- The standing ring of a sealed ball bearing for a fan shaft; 100,000 needed a year.
- All positions are from the bearing's axis and the plane of the balls (z = 0).
- Balls: ten of 6.35 mm on a 36.5 mm circle. They run on an inner raceway of 30.14 mm, with 0.025 mm of radial play in all.
- The balls enter from the side, past an inner ring with a 32.5 mm land that can be pushed off centre.
- Seals, one at each end: a 0.38 mm sheet plate rests at z = 5.5 and has a straight skirt, 46.1 mm inside, that can be rolled inward. Its rubber reaches into the bore, up to 40 mm across.
- Outside: a stretched rubber ring with a 46.8 mm spherical seat. Two ribs start at z = ±3 and reach in to 44.6 mm. They must take 300 N of thrust.
- Radial load: up to 1,200 N.

Everything that touches this ring needs a feature in a thin wall. It is 100Cr6, forged, turned from both sides while soft, hardened to 60 to 64 HRC and ground, with the raceway honed.

The raceway is 42.86 mm across with a groove radius of 3.30 mm, 0.52 of the ball. A 47 mm outside leaves 2.07 mm of wall under it.

The shoulders are 40.5 mm, so the groove is 1.18 mm deep for thrust and the seals' rubber still clears. The gap to the inner land is 4 mm; pushing the inner ring 2.75 mm aside opens it to 6.75 mm, enough for a ball.

The outside has a spherical band 6 mm wide. On each side a neck of 44.8 mm and a 46 mm bead follow. The bead's crest has a 0.5 mm radius and its back slopes at 45 degrees, so a skirt can be rolled in behind it. The same groove takes the rubber's rib. Its floor has 0.5 mm corners, which suit turning and hardening.

The part in build123d (millimetres):

```python
"""Outer ring."""

from math import cos, radians, sin, sqrt
from build123d import *

BALL_D = 6.35
PITCH_D = 36.5
GROOVE_R = 0.52 * BALL_D
RADIAL_PLAY = 0.025  # group C3, set by gauging the raceways and choosing the balls to suit
OUTER_RACE_D = PITCH_D + BALL_D + RADIAL_PLAY / 2
OUTER_D, OUTER_W, SHOULDER_D, BAND_W, BAND_CHAMFER = 47, 11, 40.5, 6, 0.2
BEAD_D, BEAD_R, NECK_D, NECK_R, FLANK_ANGLE = 46, 0.5, 44.8, 0.5, 45
BEAD_X, BEAD_Z = BEAD_D / 2 - BEAD_R, OUTER_W / 2 - BEAD_R


def flank(x, offset=0):
    """Height, at radius x, of the flank behind the bead, or of a face that lies offset outside it."""
    angle = radians(FLANK_ANGLE)
    return BEAD_Z - (BEAD_R + offset - (x - BEAD_X) * cos(angle)) / sin(angle)


shoulder, neck = SHOULDER_D / 2, NECK_D / 2
band = sqrt(OUTER_D ** 2 - BAND_W ** 2) / 2
with BuildPart() as ring:
    with BuildSketch(Plane.XZ) as section:
        with BuildLine():
            Polyline((OUTER_D / 2, 0), (shoulder, 0), (shoulder, OUTER_W / 2), (BEAD_X, OUTER_W / 2))
            crest = JernArc((BEAD_X, OUTER_W / 2), (1, 0), BEAD_R, -90 - FLANK_ANGLE)
            FilletPolyline(crest @ 1, (neck, flank(neck)), (neck, BAND_W / 2), (band, BAND_W / 2), radius=NECK_R)
            RadiusArc((band, BAND_W / 2), (OUTER_D / 2, 0), OUTER_D / 2)
        make_face()
        chamfer(section.vertices().group_by(Axis.X)[-2], BAND_CHAMFER)
        mirror(about=Plane.XZ)
        with Locations((OUTER_RACE_D / 2 - GROOVE_R, 0)):
            Circle(GROOVE_R, mode=Mode.SUBTRACT)
    revolve(axis=Axis.Z)

result = ring.part
```
